- Steers a drone by swinging ±25° behind its starboard fin.
- Datum: the hinge axis, raked 15° aft, measured upwards from the rudder's foot.
- The fin's edge below lies 0.6 mm under the foot, square to the axis. The fin's tip is at 198 mm.
- Two fin supports, 8 mm wide and 6.8 mm across, hold a 3 mm carbon rod at 22 and 166 mm. The rod must turn with the rudder.
- Fin section at the hinge: 11.6 mm thick at the foot, 9.8 at the tip. The trailing edge lies 43 to 41 mm behind.
- A 2 mm horn plate enters the inner face at 75 mm, with a tongue 4 to 16 mm behind the axis. The pushrod acts at 17 mm, with 62 N at stall.
- Air moment 0.06 N m; −10 to 40 °C.
- 100 a year.

The pushrod's 62 N matters more here than the air, so the horn's seat leads the design. The piece is sintered PA12, which forms its slot and bores without tools.

A 2.3 mm slot takes the horn. Ahead of it, a well 4.2 mm across and 6 mm long surrounds the rod and opens into the slot. The horn's epoxy fills both, so rod and rudder lock together exactly where the pushrod pulls.

Elsewhere the rod lies dry in a 3.3 mm bore. Nylon 198 mm long grows about 0.5 mm over 25 °C, far more than carbon; glue along the whole rod would bow the rudder.

The foot is cut square to the hinge, so its 0.6 mm gap stays constant through the swing. The round nose is centred on the axis. Notches 8.8 mm wide clear the fin's supports. Below the horn the rudder is hollow with 1 mm walls; from there up it is solid.

The part in build123d (millimetres):

```python
"""Starboard rudder. x is the height above the ground, y runs aft and z outwards; the brief's datum is RUDDER_FOOT, at x 252 and y 1203, whose own z runs up the hinge."""

import math
from functools import cache
from build123d import *

PLAY = 0.3  # of a bonded seat in a laser-cut or sintered piece
FIN, FIN_THICKNESS = ((200, 1071, 162), (443, 1208, 88)), 0.125
RUDDER_HINGE, RUDDER_HORN_Z, RUDDER_LUGS = ((252, 1203), (443, 1255)), 324, (22, 166)
TAIL_WALL, EDGE = 1.0, 0.45
HINGE_D = 3
LUG_R = 3.4
LUG_W = 8
GLUE_WELL = (4.2, 6)
HORN_T = 2
ADD = Mode.ADD
CUT = Mode.SUBTRACT


def rod(d, z0, z1, mode=ADD):
    """A cylinder from z0 to z1 at each current location."""
    with Locations((0, 0, (z0 + z1) / 2)):
        Cylinder(d / 2, abs(z1 - z0), mode=mode)


def block(x0, x1, y0, y1, z0, z1, mode=ADD):
    with Locations(((x0 + x1) / 2, (y0 + y1) / 2, (z0 + z1) / 2)):
        Box(abs(x1 - x0), abs(y1 - y0), abs(z1 - z0), mode=mode)


def foil_point(chord, thickness, camber, edge, s, face):
    """The point at the fraction s of the chord on the upper (1) or lower (-1) face of a NACA four-digit section with a blunt edge."""
    half = 5 * thickness * (0.2969 * math.sqrt(s) - 0.126 * s - 0.3516 * s**2 + 0.2843 * s**3 - 0.1036 * s**4)
    return Vector(0, s * chord, chord * 4 * camber * s * (1 - s) + face * (chord * half + edge * s))


def between(a, b, at):
    """The row between the rows a and b whose first size is at."""
    return [u + (v - u) * (at - a[0]) / (b[0] - a[0]) for u, v in zip(a, b)]


def surface_section(x, hinge, middle, r, tail, edge, wall=0):
    """A control surface's section: a round nose of radius r about the hinge, and flat faces to the trailing edge."""
    r, top, low = r - wall, Vector(x, hinge, middle + r - wall), Vector(x, hinge, middle - r + wall)
    tail_top, tail_low = Vector(x, tail, edge), Vector(x, tail, -edge)
    return Wire([Edge.make_three_point_arc(top, (x, hinge - r, middle), low), Edge.make_line(low, tail_low), Edge.make_line(tail_low, tail_top), Edge.make_line(tail_top, top)])


def surface_room(x, hinge, middle, r, tail, edge):
    """The hollow of a control surface, from behind its hinge bore to where its walls meet."""
    def inside(y, face):
        return Vector(x, y, between((hinge, middle + face * r), (tail, face * edge), y)[1] - face * TAIL_WALL)

    front, back = hinge + HINGE_D, between((r, hinge), (edge, tail), TAIL_WALL + 0.6)[1]
    return Wire.make_polygon([inside(front, 1), inside(front, -1), inside(back, -1), inside(back, 1)])


HINGE_WAY = Vector(RUDDER_HINGE[1][0] - RUDDER_HINGE[0][0], RUDDER_HINGE[1][1] - RUDDER_HINGE[0][1], 0).normalized()
RUDDER_FOOT = Plane((*RUDDER_HINGE[0], 0), Vector(0, 0, 1).cross(HINGE_WAY), HINGE_WAY)
RUDDER_HORN = RUDDER_FOOT.offset((RUDDER_HORN_Z - RUDDER_HINGE[0][0]) / HINGE_WAY.X)


def horn_slot(plane):
    with Locations(plane):
        block(4 - PLAY / 2, 16 + PLAY / 2, -1.5, 14, -(HORN_T + PLAY) / 2, (HORN_T + PLAY) / 2, CUT)


def lug_notches(axis, lugs):
    with Locations(axis):
        for z in lugs:
            block(-12, LUG_R + 0.8, -12, 12, z - LUG_W / 2 - 0.4, z + LUG_W / 2 + 0.4, CUT)


def glue_well(plane):
    """Round the hinge rod and open to the horn's slot: the horn's epoxy fills it, and holds the rod without play where the pushrod pulls"""
    d, length = GLUE_WELL
    with Locations(plane):
        rod(d, -length / 2, length / 2, CUT)
        block(0, d, -HINGE_D / 2, HINGE_D / 2, -(HORN_T + PLAY) / 2, (HORN_T + PLAY) / 2, CUT)


def rudder_row(height):
    _, lead, chord = between(*FIN, height)
    hinge = between(*RUDDER_HINGE, height)[1]
    return (height, hinge, 0, foil_point(chord, FIN_THICKNESS, 0, EDGE, (hinge - lead) / chord, 1).Z, lead + chord, EDGE)


RUDDER_LENGTH = (RUDDER_HINGE[1][0] - RUDDER_HINGE[0][0]) / HINGE_WAY.X


@cache
def make_rudder():
    """The port rudder, mirrored below to starboard. Its hinge rod goes in dry and is glued only at the horn, so that the nylon can grow along it"""
    foot = RUDDER_HINGE[0][0] - 16
    with BuildPart() as rudder:
        add(Solid.make_loft([surface_section(*rudder_row(height)) for height in (foot, RUDDER_HINGE[1][0])], ruled=True))
        add(Solid.make_loft([surface_room(*rudder_row(height)) for height in (foot, RUDDER_HORN_Z - 14)], ruled=True), mode=CUT)
        split(bisect_by=RUDDER_FOOT)
        lug_notches(RUDDER_FOOT, RUDDER_LUGS)
        with Locations(RUDDER_FOOT):
            rod(HINGE_D + PLAY, -1, RUDDER_LENGTH + 5, CUT)
        horn_slot(RUDDER_HORN)
        glue_well(RUDDER_HORN)
    return rudder.part


shape = make_rudder()
plane = Plane.XY

with BuildPart() as part:
    mirror(shape, plane)

result = part.part
```
